Photo-eyes beside a pallet conveyor look up over its guide at passing pallets. This part holds one eye out beside the rail.

- It lies on the rail's flat top and is held at one point, an M6 thread 30 mm in from the rail's outer side. All distances below are outward from that thread.
- The guide's face is 40 mm inward.
- The eye stands at 60 mm. Its foot is 40 x 20 mm, with two M4 threads 24 mm apart in line with the M6 thread, each 6 mm deep. It weighs 45 g.
- The eye's plug and lead leave outward and need cover from below against knocks.
- The eye must be easy to aim while it is set up.
- Needed: 2,700 a year, easily seen by passers-by.

The eye weighs next to nothing, so the strip only has to survive being bumped. A flat bar of 4 mm S235, 40 mm wide, is stiff enough and needs no folding.

It is 160 mm long. It starts 15 mm inward of the M6 hole, which leaves 25 mm to the guide, and ends 145 mm outward. That is 65 mm beyond the eye's foot, so plug and lead lie over steel.

There is one 6.6 mm hole for the rail's screw. Loosened, it lets the whole strip swing to aim the eye. Two 4.5 mm holes at 48 and 72 mm take the eye's screws from below: M4 x 8 leaves 4 mm in its 6 mm threads.

All holes are laser-cut with the outline. The corners have 5 mm radii, as the strip stands out where people walk, and it is powder-coated red.

The part in FreeCAD (millimetres):

```python
"""Sensor strip."""

import FreeCAD as App
import Part
from FreeCAD import Vector

CLEAR = {3: 3.4, 4: 4.5, 5: 5.5, 6: 6.6, 8: 9, 10: 11, 12: 13.5, 16: 17.5, 20: 22, 24: 25}
STRIP, STRIP_TOE = (160, 40, 4), 15
EYE_AT = 60
EYE_SCREWS = ((-12, 0), (12, 0))


def make_sensor_strip():
    """Drawn from its screw, with x outward."""
    length, width, thick = STRIP
    plate = Part.makeBox(length, width, thick, Vector(-STRIP_TOE, -width / 2, 0))
    corners = [e for e in plate.Edges if e.BoundBox.ZLength > thick / 2]
    plate = plate.makeFillet(5, corners)
    holes = [Part.makeCylinder(CLEAR[6] / 2, thick)]
    for x, y in EYE_SCREWS:
        holes.append(Part.makeCylinder(CLEAR[4] / 2, thick, Vector(EYE_AT + x, y, 0)))
    return plate.cut(holes)


result = make_sensor_strip()
Part.show(result)
```
